Design the piece that joins a robot's wheel to its axle, 200 a year, for wet concrete floors. Measured outward from the axle's shoulder, which is 25.3 mm across, the axle offers a 20 mm seat 58 mm long with a 6 × 6 × 40 mm key standing 2.5 mm proud, then an M16 thread for a washer and nut; the wheel's 4 mm steel disc must sit with its inner face at 56 mm, and has a 40 mm centre hole and four 9 mm holes on a 68 mm circle, inside a rim of 148 mm bore. A 58 mm bearing housing ends 4 mm inboard of the shoulder, the drive gives up to 50 N m, and the wheel can carry 589 N, acting at 76.5 mm, with 471 N sideways at its 155 mm radius.

Torque decides the material here. At the 10 mm shaft radius 50 N m is 5,000 N, and on the key's 34 mm of straight flank, 2.5 mm high, that presses with 59 MPa. Aluminium 6061 takes this, so the hub is turned from bar and anodised.

It is 60 mm long, 2 mm more than the axle's seat, so the nut clamps the hub against the shoulder and not the washer against the axle. The boss is 34 mm across and ends in a short cone at an 88 mm flange, 12 mm thick.

A 39.9 mm pilot, as long as the disc is thick, centres the wheel. The side load and the weight tip the disc with 85 N m, which pulls less than 1,300 N on a bolt. The four M8 threads run through the flange: 12 mm, one and a half diameters, for aluminium. Wheel face, pilot and bore are turned in one chucking so that the wheel runs true. The keyway is broached right through.

The part in build123d (millimetres):

```python
"""Hub. Its z runs outward along the axle, whose shoulder is at z = 42."""

import math
from build123d import *

UP = (0, 0, 1)
RIGHT = (1, 0, 0)
SIDES = (-1, 1)
UNDER = (Align.CENTER, Align.CENTER, Align.MAX)


def spot(x, y, z, way=UP):
    """The place of a screw: the middle of the face under its head, and the way the head looks."""
    return Location(Plane((x, y, z), x_dir=UP if way[0] else RIGHT, z_dir=way))


def four(a, b):
    return [(s * a, t * b) for s in SIDES for t in SIDES]


def square_on(circle):
    """Four holes on a pitch circle, at 45 degrees."""
    return four(circle / math.sqrt(8), circle / math.sqrt(8))


DISC_T = 4
AXLE_D = 20
KEY_W = 6
KEYWAY = 2.8
FLANGE_D = 88
HUB_Z, HUB_FACE, HUB_D, HUB_FLANGE_T, HUB_PILOT_D = 42, 98, 34, 12, 40
WHEEL_BOLTS = [spot(x, y, HUB_FACE + DISC_T) for x, y in square_on(68)]


def drill(spots, d, depth):
    with Locations(*spots):
        Cylinder(d / 2, depth, align=UNDER, mode=Mode.SUBTRACT)


def outline(points, r=0):
    face = Face(Wire.make_polygon([(x, y, 0) for x, y in points]))
    face = face if face.normal_at().Z > 0 else -face
    return face.fillet_2d(r, face.vertices()) if r else face


def lathe(profile, mode=Mode.ADD):
    """Revolves a profile of (diameter, z) about z."""
    revolve(Plane.XZ * outline([(d / 2, z) for d, z in profile]), Axis.Z, mode=mode)


def hub_profile():
    back, end = HUB_FACE - HUB_FLANGE_T, HUB_FACE + DISC_T
    return [(HUB_D - 2, HUB_Z), (HUB_D, HUB_Z + 1), (HUB_D, back - 4), (HUB_D + 8, back), (FLANGE_D, back), (FLANGE_D, HUB_FACE), (HUB_PILOT_D - 0.1, HUB_FACE), (HUB_PILOT_D - 0.1, end - 1), (HUB_PILOT_D - 2.1, end)]


end = HUB_FACE + DISC_T
with BuildPart() as p:
    lathe([(AXLE_D, HUB_Z + 0.5), (AXLE_D + 1, HUB_Z), *hub_profile(), (AXLE_D, end)])
    with Locations((0, 0, end)):
        Box(AXLE_D / 2 + KEYWAY, KEY_W + 0.04, end - HUB_Z, align=(Align.MIN, Align.CENTER, Align.MAX), mode=Mode.SUBTRACT)
    drill(WHEEL_BOLTS, 8, DISC_T + HUB_FLANGE_T)

result = p.part
```
